Hinged plates form the belt of a chip conveyor. This axle joins two of them and carries a chain roller at each end. Distances count from the belt's middle, alike on both sides.

- Plate knuckles, bore 8.4 mm: out to 174 mm.
- Then side wings, a roller and two chain links, all with 8.3 mm holes. The outermost link's middle is at 202.5 mm, its outer face at 204 mm. All must turn freely, stay on, and come off for repair.
- The casing's walls stand at 220.5 mm at the narrowest place, and the belt wanders 2 mm.
- The last axle closes the belt in place, pushed in lengthways through a 12 mm port in the casing's side.
- In a jam at mid-width the plates push on one axle with 2.4 kN, half toward each end, and the outermost links hold it. It must spring back straight.
- Emulsion is the only lubricant.
- 20,800 a year.

The last axle has to pass a 12 mm port, so the pin has no head: it is a plain 8 mm rod, the same at both ends. It is 421 mm long, which leaves 8 mm to the walls after the belt's wander. A 1.6 mm cross hole, 206.5 mm from the middle at each end, takes a split pin. Between pin and outer link there is room for a 1.6 mm washer and 0.1 mm of play.

The jam decides the material. Half of 2.4 kN acts over the 28.5 mm from the last knuckle to the outermost link: 1,200 x 28.5 over π x 8³/32 = 50 mm³ is about 680 MPa. Mild steel would stay bent. 42CrMo4, quenched and tempered to 30 HRC, yields at 750 MPa or more and springs back. A jam near one end sends nearly all 2.4 kN that way: by the same sum up to 1,360 MPa, at which the axle stays bent and has to be changed. How much of that load the side wings take off it is to be tested.

It is bought as bright rod in that state, since hardening such a slender pin afterwards would bow it. One pass straightens, cuts, chamfers and drills it. The 0.5 mm chamfers lead it through the knuckles.

CAD program (OpenSCAD, mm):

```openscad
// Axle. Bright rod, bought quenched and tempered to 30 HRC: it springs back from a jam at the belt's mid-width.

$fn = 96;

EDGE = 0.5;
AXLE_D = 8;
WING_X = 174.5;
WING_T = 2;
LEAF_GAP = 0.2;
ROLLER_W = 16;
ROLLER_GAP = 0.3;
FLANGE_T = 2.5;
LINK_T = 3;
ROLLER_X = WING_X + 2 * WING_T + LEAF_GAP + ROLLER_GAP + FLANGE_T + ROLLER_W / 2;
INNER_LINK_X = ROLLER_X + ROLLER_W / 2 + ROLLER_GAP + LINK_T / 2;
OUTER_LINK_X = INNER_LINK_X + LINK_T + LEAF_GAP;
WASHER_X = OUTER_LINK_X + LINK_T / 2 + 0.1;
WASHER_T = 1.6;
PIN_HOLE = 1.6;
PIN_X = WASHER_X + WASHER_T + PIN_HOLE / 2;
AXLE_L = 2 * (PIN_X + 4);

eps = 0.01;

// A rod along x, centred, with both ends chamfered.
module rod(d, l, edge) {
    rotate([0, 90, 0])
        rotate_extrude()
            polygon([
                [0, -l / 2],
                [d / 2 - edge, -l / 2],
                [d / 2, -l / 2 + edge],
                [d / 2, l / 2 - edge],
                [d / 2 - edge, l / 2],
                [0, l / 2]
            ]);
}

difference() {
    rod(AXLE_D, AXLE_L, EDGE);
    for (x = [-PIN_X, PIN_X])
        translate([x, 0, 0])
            cylinder(d = PIN_HOLE, h = AXLE_D + 2 * eps, center = true);
}
```
